Two glass conveyors stand end to end, and both can slide sideways on cross rails. Only one is driven sideways; this part makes the other follow. The rails keep both parallel.

Datum: the axle of the idler at the second conveyor's start, x along the line.

- Frames: 80 mm square tubes with their front faces in one plane. One ends at x = -297, the other starts at x = 85.
- Tapped M8 holes in those faces, at axle height: x = -387, -327, 115 and 175.
- The idler's axle is an M16 cap screw with a 24 mm head, facing forward. It moves 12 mm either way along x and must stay within reach of a key.
- Sideways force between the conveyors: 300 N, with no more than 0.5 mm of offset.
- 200 a year, for indoor use.

Stiffness decides this bar. It spans 382 mm between two frames that stay parallel, so it bends into an S. With a section 60 mm high and 25 mm thick, I = 60 x 25³ / 12 = 78,125 mm⁴. The offset is 300 x 382³ / (12 x 210,000 x 78,125) = 0.085 mm, a little more with the slot. A 10 mm bar would give 1.3 mm and fail.

It is laser-cut from S235 plate, 612 mm long, then drilled and countersunk for four M8 screws. Two screws at each end, 60 mm apart, hold the end moment of 300 x 191 mm = 57 N m with about 1 kN each.

A slot 25 mm wide follows the idler's 24 mm of travel. It clears the 24 mm screw head, so the axle can be loosened, or even drawn out, with the bar in place. Above and below the slot 17.5 mm of metal remains.

The part in CadQuery (millimetres):

```python
"""Tie bar. Holds the short section in line with the long one; a key reaches the idler's screw through its slot."""

import cadquery as cq

CLEARANCE = {3: 3.4, 4: 4.5, 5: 5.5, 6: 6.6, 8: 9, 10: 11, 12: 13.5, 16: 17.5, 20: 21, 24: 25}  # ISO 273
SECTION_GAP = 212
CHAIN_BEAM_WIDTH = 80
CHEEK_Y = CHAIN_BEAM_WIDTH / 2
CHEEK_REACH = 200
TIE_HOLES, TIE_BAR, KEY_WAY = (115, 175), (60, 25), 25  # bar: height, thickness
TIE_BOLT_SIZE = 8  # countersunk screws
IDLER_TRAVEL = 24


def front(y):
    """The x-z plane at y; what is extruded from it grows toward the viewer."""
    return cq.Workplane("XZ", origin=(0, y, 0))


height, thickness = TIE_BAR
bar = (
    front(-CHEEK_Y)
    .center(-SECTION_GAP / 2, 0)
    .rect(SECTION_GAP + 2 * CHEEK_REACH, height)
    .extrude(thickness)
    .edges("|Y")
    .fillet(5)
)

key_slot = front(-CHEEK_Y).slot2D(IDLER_TRAVEL + KEY_WAY, KEY_WAY).extrude(thickness)
bar = bar.cut(key_slot)

result = (
    bar.copyWorkplane(front(-CHEEK_Y - thickness))
    .pushPoints([(x, 0) for x in (*TIE_HOLES, *[-SECTION_GAP - x for x in TIE_HOLES])])
    .cskHole(CLEARANCE[TIE_BOLT_SIZE], 2.24 * TIE_BOLT_SIZE, 90)
)
```
